We need 1,600 of these a year, four to an actuator. Each pulls the front head and an aluminium tube against the rear block with 6.25 kN.

Datum: the block's front face. The block has M8 threads 18 mm deep. The head's nut seat is 268.5 mm ahead of the datum, at the bottom of a pocket 14.5 mm deep, and takes a standard M8 nut 6.8 mm high. Nothing may stand out of the pocket. The holes through tube and head are 9 mm. The rods go into the block first, from the front, and the tube is slid over them, so the fitter can only get at the front end. The whole stack warms from 20 to 90 °C in use, in a damp hall.

Heat, not the tightening, sizes the steel. Over 70 K aluminium grows 0.00077 more than steel, which can add up to 8 kN to the 6.25 kN set by the nut. On the 36.6 mm² of an M8 thread that is about 390 MPa. Mild steel would stretch and go slack on cooling; 42CrMo4 doesn't.

I take 8 mm drawn bar, face it to 292 mm and thread 20 mm at each end. The length is 16 mm in the block, 268.5 mm to the nut seat, 6.8 mm of nut and 0.7 mm over, which stays well inside the pocket.

A hexagon socket for a 4 mm key, 3 mm deep, is broached in the front end, over a drilled pilot. It turns the rod into the block without marking the thread, and the tube still slides over. Zinc plating deals with the damp.

CAD program (build123d, mm):

```python
"""Tie rod. z = 0 is its front end, with the socket, 276 mm ahead of the block's front face; z runs to the rear, into the block."""

from math import hypot, radians, tan
from build123d import *

EDGE = 0.5
DRILL_ANGLE = 140
TIE_D = 8
TIE_L = 292
TIE_SOCKET, TIE_SOCKET_L, TIE_MOUTH = 4.1, 3, 5.5       # for a 4 mm key
TIE_PILOT_D, TIE_PILOT_L = 4, TIE_SOCKET_L + 1
DOWN = (Align.CENTER, Align.CENTER, Align.MAX)


def contour(start, *steps, bore=False, ends=(EDGE, EDGE)):
    """Points (r, z) of a stepped shaft or bore. A step is (diameter, z where it ends); outer corners are chamfered."""
    side, points = -1 if bore else 1, []
    for k, (d, end) in enumerate(steps):
        r = d / 2
        first = min(EDGE, max(side * (r - steps[k - 1][0] / 2), 0)) if k else ends[0]
        last = min(EDGE, max(side * (r - steps[k + 1][0] / 2), 0)) if k + 1 < len(steps) else ends[1]
        for point in ((r - side * first, start), (r, start + first), (r, end - last), (r - side * last, end)):
            if not points or hypot(point[0] - points[-1][0], point[1] - points[-1][1]) > 1e-6:
                points.append(point)
        start = end
    return points


def half_section(outside, inside=None):
    """The face between two contours, to be revolved about Z."""
    inside = inside or [(0, outside[0][1]), (0, outside[-1][1])]
    with BuildSketch(Plane.XZ) as section:
        with BuildLine():
            Polyline(*outside, *inside[::-1], close=True)
        make_face()
    return section.sketch


def drill_point(d):
    return d / 2 / tan(radians(DRILL_ANGLE / 2))


def drilled(d, depth):
    """The room of a blind hole, from z = 0 down."""
    with BuildPart() as hole:
        revolve(half_section([(d / 2, 0), (d / 2, -depth), (0, -depth - drill_point(d))], [(0, 0)]), Axis.Z)
    return hole.part


def on_front(points, z=0):
    return [Location((x, y, z), (180, 0, 0)) for x, y in points]


def tie_socket():
    with BuildSketch() as socket:
        RegularPolygon(TIE_SOCKET / 2, 6, major_radius=False)
    return socket.sketch


with BuildPart() as rod:
    revolve(half_section(contour(0, (TIE_D, TIE_L))), Axis.Z)
    extrude(tie_socket(), TIE_SOCKET_L, mode=Mode.SUBTRACT)
    with Locations(*on_front([(0, 0)])):
        add(drilled(TIE_PILOT_D, TIE_PILOT_L), mode=Mode.SUBTRACT)
        Cone(0, TIE_MOUTH / 2, TIE_MOUTH / 2, align=DOWN, mode=Mode.SUBTRACT)

result = rod.part
```
